Cleaners draw a scrubbing robot's brush roller out sideways after taking off this piece, which carries the bearing housing at the roller's free end. From the roller's axis on the deck's end plate, that plate has an opening 92 mm wide whose top edge is 46 mm up, two M5 screws at 59 mm up and 21 mm to each side, and a 5.2 mm hole at 57 mm up for the pin of an M8 index plunger; the housing has a 34 mm spigot, a 54 mm flange and three M4 screws on a 44 mm circle, one of them straight up. The roller may press with 180 N, 43 mm inboard; a litter tray begins 48 mm to one side, the floor is 45 mm below at work and 80 mm with the deck lifted, all is wet, and 4,000 a year are needed.

It has to come off often yet hold the roller's axis, so the two screws hold it in slots that are open at the top. The cover slides up until the slots' ends meet the screws, and the plunger in its 8 mm hole snaps into the end plate and keeps it from dropping. Lift the deck, since the roller sinks with the cover. Loosen the screws, pull the plunger, slide the cover down by 14 mm, past the screws' heads, and it is free with its bearings.

A flat 4 mm plate of stainless 304 is enough, laser-cut and tumbled, since fingers handle its edges. It is 84 mm wide, which clears the tray by 6 mm, and ends 17 mm above the floor. A 34.2 mm hole centres the housing.

The load tilts the plate: 180 N at 43 mm is 7.7 N·m. At the level of the slots and the plunger hole about 48 mm of width remains, so the stress is near 60 MPa.

CAD program (OpenSCAD, mm):

```openscad
// Roller cover. It slides up onto the two locking screws; the index plunger keeps it there.

$fn = 96;
eps = 0.01;

SIDES = [-1, 1];  // left, right

ROLLER_D = 90;
ROLLER_Z = ROLLER_D / 2;
HOUSING_SCREWS = around(22, 3, 90);
LOCK_Z = 104;
LOCK_PITCH = 21;
COVER_T = 4;

lock = LOCK_Z - ROLLER_Z;

function around(radius, count, start = 0) =
    [for (k = [0 : count - 1]) radius * [cos(start + 360 * k / count), sin(start + 360 * k / count)]];

function xy(p) = [p[0], p[1]];
function unit(v) = v / norm(v);

// The arc that rounds a convex corner, counterclockwise.
function corner(before, here, after, r, steps = 16) =
    let (
        a = unit(before - here),
        b = unit(after - here),
        half = acos(a * b) / 2,
        centre = here + unit(a + b) * r / sin(half),
        start = atan2(a[0], -a[1]),
        turn = 180 - 2 * half
    )
    [for (k = [0 : steps]) centre + r * [cos(start + turn * k / steps), sin(start + turn * k / steps)]];

// A closed convex outline through (u, v, corner radius), counterclockwise.
module outline(points) {
    n = len(points);
    polygon([
        for (k = [0 : n - 1])
            each corner(xy(points[(k + n - 1) % n]), xy(points[k]), xy(points[(k + 1) % n]), points[k][2])
    ]);
}

// A slot with round ends about two centres.
module oval(start, stop, width) {
    hull()
        for (p = [start, stop])
            translate(p) circle(d = width);
}

// Holes through the cover.
module holes(points, d) {
    for (p = points)
        translate([p[0], p[1], -eps]) cylinder(d = d, h = COVER_T + 2 * eps);
}

module cover() {
    difference() {
        linear_extrude(COVER_T)
            outline([
                [-30, -28, 6], [30, -28, 6], [42, -14, 6], [42, 32, 8],
                [30, lock + 9, 3], [-30, lock + 9, 3], [-42, 32, 8], [-42, -14, 6]
            ]);
        for (s = SIDES)
            translate([0, 0, -eps])
                linear_extrude(COVER_T + 2 * eps)
                    oval([s * LOCK_PITCH, lock], [s * LOCK_PITCH, lock + 20], 5.4);
        holes([[0, 0]], 34.2);
        holes(HOUSING_SCREWS, 4);
        holes([[0, lock - 2]], 8);
    }
}

cover();
```
